A tracked robot's running gear hangs on its hull wall, which is 3 mm aluminium sheet, and this part backs the wall from inside where two M8 screws pass through. Take the lower screw as datum: the upper one is 60 mm above it, both in 9 mm wall holes and with 16 mm washers under their heads, and a 3 mm cross wall of the same alloy stands square to the hull wall and ends 5.1 mm short of it, 15 to 18 mm beside the screw line, from 45 mm below the datum to 78 mm above. When the outer wheel alone is driven to its stop, the lower screw is pulled outward with 4.1 kN and the upper place is pressed inward as hard; 400 are needed a year.

The pull has to get from the screw to the cross wall, 7 mm from the washer's edge. That is 4.1 kN x 7 mm = 29 N m. Taking a strip 46 mm high, the 3 mm wall alone would see 416 MPa, and 5052-H32 yields at about 190. A 5 mm plate behind it takes most of the moment and sees about 123 MPa. But that stress falls beside the weld to the cross wall, where the metal is softened and yields at about 90 MPa: a 5 mm pad would be 37% over. So the pad is 8 mm thick, which brings the stress there to about 56 MPa. That place is still to be tested. The cross wall's designer is asked to end that wall 8.1 mm short of the hull wall instead of 5.1. The screws, which are 25 mm long, still hold over 10 mm of thread.

It is a flat 8 mm piece of 5052, laser-cut and welded in, the same alloy as its neighbours. It measures 52 x 136 mm, with 10 mm corners. It is set 5 mm off the screw line toward the cross wall, so that it reaches 13 mm beyond it, and it overlaps that wall at top and bottom to leave room for the weld. The two holes are 9.5 mm, half a millimetre over the wall's, so a small error in placing it doesn't block a screw.

The part in build123d (millimetres):

```python
"""Mount pad. x runs from the screw line toward the cross wall, and y up from the ground: the lower screw, the brief's datum, is at y = 215.1. z = 0 is the middle of the thickness."""

from functools import cache
from math import cos, radians, sin
from build123d import *

def polar(start, length, angle):
    return (start[0] + length * cos(radians(angle)), start[1] + length * sin(radians(angle)))


CLEAR = {3: 3.4, 4: 4.5, 5: 5.5, 6: 6.6, 8: 9}  # ISO 273, medium
BELT = 11
TREAD_H = 16
ROAD_D = 110
ROAD = [(x, TREAD_H + BELT + ROAD_D / 2) for x in (-265, -4, 276)]
ARM_L, ARM_DROP, ARM_EYE, ARM_STRUT = 185, 46, 100, 61  # length, angle below level, pivot to strut, strut's angle
FRONT_L, FRONT_DROP, FRONT_EYE, FRONT_STRUT = 140, 58, 70, 54
STATIONS = [(FRONT_L, FRONT_DROP, FRONT_EYE, FRONT_STRUT), *[(ARM_L, ARM_DROP, ARM_EYE, ARM_STRUT)] * 2]
PIVOTS = [polar(wheel, length, 180 - drop) for wheel, (length, drop, _, _) in zip(ROAD, STATIONS)]
MOUNT_Z = 275
MOUNT_PAD = (52, 136, 8)  # at 5 thick it would yield beside the weld to the cross wall
MOUNT_PAD_AT = (5, 233)


@cache
def make_mount_pad():
    with BuildPart() as pad:
        with BuildSketch(), Locations(MOUNT_PAD_AT):
            RectangleRounded(*MOUNT_PAD[:2], 10)
        extrude(amount=MOUNT_PAD[2] / 2, both=True)
        with Locations((0, PIVOTS[1][1]), (0, MOUNT_Z)):
            Hole(CLEAR[8] / 2 + 0.25)
    return pad.part


result = make_mount_pad()
```
